A belt-driven ceiling carriage needs a bracket that holds its gearmotor and two belt idlers on a flat deck. The motor's axis is level, 42 mm above the deck; its face has a 40 mm pilot and four M5 threads on a 52 mm circle, and its pulley begins 7 mm in front of that face. The idlers, 50 mm across on M16 studs, sit 50 mm above the axis and 32 mm to either side. The deck has M6 threads 44 mm to either side of the axis, 26 and 56 mm behind the motor's face. The belt runs 118 mm above the deck, its middle 25 mm in front of the motor's face, and pulls with up to 800 N along its length; parts of the bridge pass 125 mm above the deck. Build 400 a year.

Motor and idlers all mount on one upright plane and the deck is level, so one bend makes the part: 6 mm S235, cut by laser and folded. The upright is 108 mm wide and ends 112 mm above the deck, under the passing bridge parts.

The pulley starts 7 mm in front of the motor's face, and the sheet takes 6 of them. The motor screws are therefore countersunk, since any head would rub. The pilot hole is 40.3 mm, and the idler studs pass through 17.5 mm holes to nuts behind.

The belt's pull acts along the upright, the way the sheet is stiffest, but 22 mm in front of the sheet's middle. That twists the upright with 18 N m, which makes 14 MPa of shear in its 108 x 6 mm section: little for S235. At 118 mm above the deck, 800 N makes 94 N m. The foot's screws stand 88 mm apart, so each of the two on the lifting side takes about 0.5 kN. The foot reaches back under the motor. Countersinks and the holes beside the bend are drilled after folding.

The part in build123d (millimetres):

```python
"""Cross drive bracket.

The origin lies on the motor's axis, in the plane of its face; y is up, z points toward the pulley, and the deck is at y = -42.
"""

import math
from build123d import *

def pm(*values):
    """Each value to both sides."""
    return tuple(s * v for v in values for s in (-1, 1))


def grid(xs, ys, zs):
    xs, ys, zs = (v if isinstance(v, (tuple, list)) else (v,) for v in (xs, ys, zs))
    return [(x, y, z) for x in xs for y in ys for z in zs]


def frame(origin, z, x=None):
    return Plane(origin, x_dir=x or (RIGHT if abs(z[0]) < 0.9 else BACK), z_dir=z).location


UP = (0, 0, 1)
RIGHT = (1, 0, 0)
LEFT = (-1, 0, 0)
BACK = (0, 1, 0)
FRONT = (0, -1, 0)
CUT = Mode.SUBTRACT
CLEAR = {3: 3.4, 4: 4.5, 5: 5.5, 6: 6.6, 8: 9, 10: 11, 12: 13.5, 16: 17.5}  # ISO 273, medium
SINK = 2.24  # head of an ISO 10642 screw, in diameters
GEAR_FACE = {40: (26, 34, 4, 10, 32, 3), 60: (40, 52, 5, 16, 40, 5), 80: (50, 70, 6, 20, 39, 6)}
IDLERS_X, IDLERS_UP = 32, 50  # two idlers lead a travel belt round its pulley in an omega
BRACKET_T = 6
CROSS_MOTOR_AT = frame((-145, -760, 42), LEFT, FRONT)
CROSS_BRACKET_SCREWS = grid(pm(44), -CROSS_MOTOR_AT.position.Z, (-26, -56))


def point(place, *p):
    return [round(v, 3) for v in (place * Pos(*p)).position]


def way(place, direction):
    return [round(v, 6) for v in (place * Pos(*direction)).position - place.position]


def circle_of(place, d, count=4, start=45):
    """A bolt circle about the z axis of a place."""
    return [point(place * Rot(0, 0, start + k * 360 / count), d / 2, 0, 0) for k in range(count)]


def shape(corners):
    """A face through corners (u, v) or (u, v, radius)."""
    marks, edges = [], []
    for k, corner in enumerate(corners):
        here = Vector(*corner[:2])
        a, b = ((Vector(*corners[(k + s) % len(corners)][:2]) - here).normalized() for s in (-1, 1))
        r, half = corner[2] if len(corner) > 2 else 0, math.radians(a.get_angle(b)) / 2
        marks.append([here + a * (r / math.tan(half)), here + (a + b).normalized() * (r / math.sin(half) - r), here + b * (r / math.tan(half))] if r else [here])
    for mark, after in zip(marks, marks[1:] + marks[:1]):
        if len(mark) == 3:
            edges.append(Edge.make_three_point_arc(*mark))
        if (after[0] - mark[-1]).length > 1e-6:
            edges.append(Edge.make_line(mark[-1], after[0]))
    return Face(Wire(edges))


def strip(line, t, r=None):
    """Section of folded sheet: the metal lies left of the line; r is the inside radius."""
    r, line = r or t, [Vector(*p) for p in line]
    normals = [Vector(0, 0, 1).cross(b - a).normalized() for a, b in zip(line, line[1:])]
    near, far = [], []
    for p, a, b in zip(line, normals[:1] + normals, normals + normals[-1:]):
        q, turn = p + (a + b) * (t / (1 + a.dot(b))), round(a.cross(b).Z, 6)
        near.append((p.X, p.Y, turn and r + t * (turn > 0)))
        far.append((q.X, q.Y, turn and r + t * (turn < 0)))
    return shape(near + far[::-1])


def laid(sketch, axis, at):
    """A sketch set square to an axis; its u, v are y, z for X; x, z for Y; x, y for Z."""
    return sketch.moved({"X": Plane.YZ.offset(at), "Y": Plane.XZ.offset(-at), "Z": Plane.XY.offset(at)}[axis].location)


def prism(sketch, axis, start, end, mode=Mode.ADD):
    faces = [laid(face, axis, min(start, end)) for face in (sketch if isinstance(sketch, list) else [sketch])]
    extrude(faces, abs(end - start), dir={"X": RIGHT, "Y": BACK, "Z": UP}[axis], mode=mode)


def turned(profile, places=(Location(),), mode=Mode.ADD):
    """A revolve of corners (radius, z) about the z axis of each place."""
    solid = Solid.revolve(laid(shape(profile), "Y", 0), 360, Axis.Z)
    add([solid.moved(place) for place in places], mode=mode)


def barrel(d, z0, z1, bore=0, edge=0):
    """The profile of a cylinder or tube, with chamfered outer edges."""
    outer = [(d / 2 - edge, z0), (d / 2, z0 + edge), (d / 2, z1 - edge), (d / 2 - edge, z1)] if edge else [(d / 2, z0), (d / 2, z1)]
    return [(bore / 2, z0), *outer, (bore / 2, z1)]


HOLE_TABLE = []  # kind, mouth, the way its face looks, size and depth of every hole


def hole_feature(kind, points, out, size, depth, profile):
    HOLE_TABLE.extend((kind, Vector(*p), Vector(*out), size, depth) for p in points)
    turned(profile, [frame(p, out) for p in points], CUT)


def holes(points, out, d, depth):
    """Holes into a face that looks toward out."""
    hole_feature("plain", points, out, d, depth, barrel(d, -depth, 0))


def sunk(points, out, m, depth):
    head, shank = SINK * m / 2, CLEAR[m] / 2
    hole_feature("sunk", points, out, m, depth, [(0, 0), (head, 0), (shank, shank - head), (shank, -depth), (0, -depth)])


def gear_seat(size, place, t):
    """Pilot hole and screw holes for a gearhead whose face lies at place, behind a wall of t."""
    pilot, pcd, m = GEAR_FACE[size][:3]
    holes([point(place, 0, 0, t)], way(place, UP), pilot + 0.3, t)
    if size == 40:
        holes(circle_of(place * Pos(0, 0, t), pcd), way(place, UP), CLEAR[m], t)
    else:
        sunk(circle_of(place * Pos(0, 0, t), pcd), way(place, UP), m, t)


IDLERS = grid(pm(IDLERS_X), IDLERS_UP, BRACKET_T)

foot = -CROSS_MOTOR_AT.position.Z
with BuildPart() as bracket:
    prism(strip([(IDLERS_UP + 20, BRACKET_T), (foot, BRACKET_T), (foot, -70)], BRACKET_T), "X", *pm(54))
    gear_seat(60, Location(), BRACKET_T)
    holes(IDLERS, UP, CLEAR[16], BRACKET_T)
    holes(CROSS_BRACKET_SCREWS, FRONT, CLEAR[6], BRACKET_T)

result = bracket.part
```
